The right side of a robot's upper arm is an open pocket where cables hang in a loop and are plugged together. It needs a removable lid that is proof against hosing, and to IP67 against dust and half an hour under 1 m of water. With the shoulder axis as origin, z along the arm and x forward (mm), the arm's flat side face spans x = −79 to 63 and z = 88 to 326; below that the arm steps in. Its six M4 threads are at (55, 287), (24, 175), (11, 110), (−73, 113), (−68, 202) and (−46, 294). A connector with hose joints tied to its back reaches 21 mm out of the face between x = −34 and −2, z = 168 and 208. Stay at least 82 mm from the shoulder axis: a fixed cover stands there as the arm swings. The sponge gasket is 1.5 mm thick and works at 1 mm. Expect bumps from passing crates. 300 a year.

The connector sets the depth. It stands 21 mm out, and the loop of cable needs air round it, so the crown rises 31 mm from the arm's face and leaves 27 mm inside a 4 mm wall. A flat lid on a deeper arm would do the same job, but would put the depth into the larger casting.

I sand-cast it in A356: the shape is curved both ways, and 300 a year won't pay for a die. The rim is then faced, and the screw seats are spot-faced and drilled.

The crown has a 500 mm radius and the flanks lean inward, so water drains and a crate's edge slides off; at one screw the flank is steeper (see below). The lower end stops 88 mm from the shoulder axis and rolls over into the crown.

Six hollows take the screw heads, each over a seat 4 mm thick. Behind each seat a 6.5 mm boss passes through the gasket and bears on the arm, which holds the sponge at 1 mm.

The upper rear head, at (−46, 294), needs more than a hollow. Level with its top the plain flank would lie 1.4 mm inside the screw's axis, so the head's outer side would stand about 3 mm proud, and a crate's edge could catch on it. So the flank swells out by 7 mm round that screw, measured level with the head's top, and slopes back into the rest on both sides. The head sits in an 8 mm counterbore, 0.5 mm below its edge.

That leaves a lip 1.5 mm thick outside the counterbore; with 6 mm it would be 0.6 mm. Much more than 7 mm would overhang the arm's face. The lip is thin for sand casting, so the place is cast solid and the spot-facer cuts the counterbore. The swelling's outer side is nearly upright: an edge that comes from behind bumps on it, and not on the head. A hard bump can dent the lip, but the lip has no part in the seal.

The model, in CadQuery:

```python
"""Right arm cover. y = 0 is the arm's middle plane: its right face lies at y = -87, and the cover stands out from there toward -y."""

import math
import cadquery as cq

COVER_WALL = 4
GASKET_GAP = 1
ARM_OUT = 87
ARM_RIM = [(0, -56), (28, -48), (48, -28), (56, 0), (49, 27), (30, 48), (10, 70), (7, 92), (22, 116), (24, 142), (28, 168), (38, 192), (51, 220), (61, 250), (63, 276),
           (59, 299), (45, 317), (22, 326), (-4, 325), (-27, 318), (-48, 302), (-61, 273), (-70, 236), (-75, 195), (-78, 150), (-79, 112), (-74, 75), (-67, 35), (-58, -2), (-48, -29), (-28, -48)]
ARM_COVER_FOOT = 88
ARM_COVER_RIM = [(-12, 72), (7, 92), *ARM_RIM[8:26], (-75, 78), (-60, 62), (-35, 60)]
ARM_COVER_CREASE = [(-18, 76), (-6, 96), (-2, 120), (6, 143), (18, 167), (31, 192), (43, 217), (50, 240), (50, 258), (44, 270), (33, 275), (17, 274), (0, 269), (-19, 260),
                    (-35, 249), (-47, 230), (-56, 206), (-63, 178), (-67, 148), (-70, 114), (-68, 82), (-56, 68), (-35, 66)]
ARM_CROWN = [(50, -38, 116), (130, -34, 118), (220, -8, 117), (340, 10, 109)]
ARM_CROWN_R, ARM_COVER_ROLL = 500, 15
ARM_SCREWS = [(55, 287, -1, -1), (24, 175, 0, 0), (11, 110, -2, 1), (-73, 113, 0, 2), (-68, 202, 1, -1), (-46, 294, 4, -3)]
ARM_SCREW_M = 4
ARM_SWELL = [(0.3, -20.1, 278.4, 36), (8.5, -43.9, 292.7, 8)]  # the flank's swelling round the upper rear screw: height over the rim, x, z and radius
SEAT_T, SEAT_STOCK = 4, 0.8  # a cover's thickness under its screws
STOPS = {3: 5.2, 4: 6.5}  # bosses round a cover's screws, which bear on the link through the gasket
HEADS, CLEAR = {3: 5.5, 4: 7, 5: 8.5, 6: 10}, {3: 3.4, 4: 4.5, 5: 5.5, 6: 6.6}


def even(rows, count):
    """Rows at even steps, on curves that pass through the given ones and never overshoot them."""
    steps = [math.hypot(b[0] - a[0], max(abs(v - u) for u, v in zip(a[1:], b[1:]))) for a, b in zip(rows, rows[1:])]
    rates = [[(v - u) / h for u, v in zip(a, b)] for a, b, h in zip(rows, rows[1:], steps)]
    slopes = [rates[0], *([2 * p * q / (p + q) if p * q > 0 else 0 for p, q in zip(a, b)] for a, b in zip(rates, rates[1:])), rates[-1]]
    out = []
    for i in range(count):
        s, k = i * sum(steps) / (count - 1), 0
        while k < len(steps) - 1 and s > steps[k]:
            s, k = s - steps[k], k + 1
        t, h = s / steps[k], steps[k]
        out.append([(1 + 2 * t) * (1 - t) ** 2 * a + t * (1 - t) ** 2 * h * p + t * t * (3 - 2 * t) * b + t * t * (t - 1) * h * q
                    for a, b, p, q in zip(rows[k], rows[k + 1], slopes[k], slopes[k + 1])])
    return out


def inset(points, by):
    """An outline (x, z, anticlockwise) moved inward."""
    p = [complex(*q) for q in points]
    ways = [(b - a) / abs(b - a) + (c - b) / abs(c - b) for a, b, c in zip([p[-1], *p], p, [*p[1:], p[0]])]
    return [((q := b + 1j * by * w / abs(w)).real, q.imag) for b, w in zip(p, ways)]


def loop(points, y, like):
    """A smooth closed outline through points (x, z) at y, paced like another so that the two loft point to point."""
    run = [0]
    for a, b in zip(like, [*like[1:], like[0]]):
        run.append(run[-1] + math.dist(a, b))
    spline = cq.Edge.makeSpline([cq.Vector(x, y, z) for x, z in points], periodic=True, parameters=run)
    curve = spline._geomAdaptor()
    ends = [(cq.Vector(curve.Value(u)), cq.Vector(curve.DN(u, 1))) for u in run]
    return cq.Wire.assembleEdges([
        cq.Edge.makeBezier([a, a + da * ((v - u) / 3), b - db * ((v - u) / 3), b])
        for (a, da), (b, db), u, v in zip(ends, ends[1:], run, run[1:])
    ])


def ring(middle, r, x_dir):
    """A circle that faces along y."""
    return cq.Workplane(cq.Plane(middle, x_dir, (0, 1, 0))).circle(r).val()


def crowned(rim, crease, y0, ridge, radius, wall=0):
    """A cover's body: flanks that rise from the rim at y0 to a crease, under a shallow crown. With a wall, its room."""
    ridge = even(ridge, 24)

    def height(x, z):
        _, middle, top = min(ridge, key=lambda row: abs(row[0] - z))
        return top - (x - middle) ** 2 / (2 * radius)

    top, wires = max(row[2] for row in ridge) + 1, []
    for k in range(6):
        y, outline = y0 - bool(wall) + (top - y0) * k / 5, []
        for (rx, rz), (cx, cz) in zip(rim, crease):
            rise = height(cx, cz) - y0
            t = (y - y0) / rise
            share, steep = (0.45 * t + 0.55 * t * t, 0.45 + 1.1 * t) if t < 1 else (1 + 1.2 * (t - 1), 1.5)
            outline.append((rx + (cx - rx) * share, rz + (cz - rz) * share, math.hypot(1, 0.85 * steep * math.dist((rx, rz), (cx, cz)) / rise)))
        points = [p[:2] for p in outline]
        points = [(x + (u - x) * f, z + (v - z) * f) for (x, z, f), (u, v) in zip(outline, inset(points, wall))]
        wires.append(loop(points, y, rim))
    roof = []
    for z, middle, top in ridge[::3] + ridge[-1:]:
        top, sag = top - wall, 130 ** 2 / (2 * radius)
        a, b = cq.Vector(middle - 130, top - sag, z), cq.Vector(middle + 130, top - sag, z)
        low = cq.Vector(0, 40 - a.y, 0)
        roof.append(cq.Wire.assembleEdges([
            cq.Edge.makeBezier([a, cq.Vector(middle, top + sag, z), b]),
            cq.Edge.makeLine(b, b + low),
            cq.Edge.makeLine(b + low, a + low),
            cq.Edge.makeLine(a + low, a),
        ]))
    return cq.Workplane(obj=cq.Solid.makeLoft(wires)).intersect(cq.Workplane(obj=cq.Solid.makeLoft(roof)))


def scoops(screws, y, d, wall=0):
    """The hollows that sink cover screws, from their seats at y outward; with a wall, the bosses behind them."""
    def section(x, z, dx, dz, t):
        middle = (x + dx * max(t, 0), y + 16 * t, z + dz * max(t, 0))
        return ring(middle, d / 2 + wall + (math.hypot(dx, dz) + 0.8) * max(t, -0.05), (0.6, 0, 0.8))
    return cq.Workplane().newObject([
        cq.Solid.makeLoft([section(*screw, t) for t in (-0.6 * bool(wall), 3)], True) for screw in screws
    ])


def pads(screws, y, d):
    """They carry the scoops' floors out to where a cover's flank has fallen away."""
    return cq.Workplane().newObject([
        cq.Solid.makeCone(d / 2 + 0.1, d / 2 - 0.1, SEAT_T + 1, cq.Vector(x, y + 0.5, z), cq.Vector(0, 1, 0))
        for x, z, *_ in screws
    ])


def arm_cover_body(wall=0):
    y, foot, roll = ARM_OUT + GASKET_GAP, ARM_COVER_FOOT + wall, ARM_COVER_ROLL
    top = ARM_CROWN[1][2] + 2 - wall
    body = (  # the lower end rolls over into the crown
        cq.Workplane("YZ", origin=(-100, 0, 0))
        .polyline([(top, foot + roll + 6), (top + 8, 345), (70, 345), (70, foot - 0.3), (top - roll - 2, foot + 0.7)])
        .bezier([(top - 3, foot + 1.5), (top, foot + roll + 6)], includeCurrent=True)
        .close()
        .extrude(200)
        .intersect(crowned(ARM_COVER_RIM, ARM_COVER_CREASE, y, ARM_CROWN, ARM_CROWN_R, wall))
    )
    if not wall:
        body = body.union(pads(ARM_SCREWS, y, 10))
    body = body.cut(scoops(ARM_SCREWS, y + SEAT_T + SEAT_STOCK, 10, wall))
    if not wall:  # it also fills the foot of that screw's scoop, where the spot face then becomes a counterbore
        swell = cq.Solid.makeLoft([ring((x, y + rise, z), r, (1, 0, 0)) for rise, x, z, r in ARM_SWELL], True)
        body = body.union(cq.Workplane(obj=swell))
    return body


def rods(spots, d, y0, y1):
    """Round bars along y at places (x, z)."""
    return cq.Workplane("XZ", origin=(0, y0, 0)).pushPoints(spots).circle(d / 2).extrude(y0 - y1)


spots = [(x, z) for x, z, *_ in ARM_SCREWS]
seat = ARM_OUT + GASKET_GAP + SEAT_T

shell = (
    arm_cover_body()
    .cut(arm_cover_body(COVER_WALL))
    .union(rods(spots, STOPS[ARM_SCREW_M], ARM_OUT, ARM_OUT + GASKET_GAP + 1))
    .cut(rods(spots, HEADS[ARM_SCREW_M] + 1, seat, seat + 5))  # spot faces
    .cut(rods(spots, CLEAR[ARM_SCREW_M], ARM_OUT - 0.5, seat + 1))
)

result = shell.mirror("XZ")
```
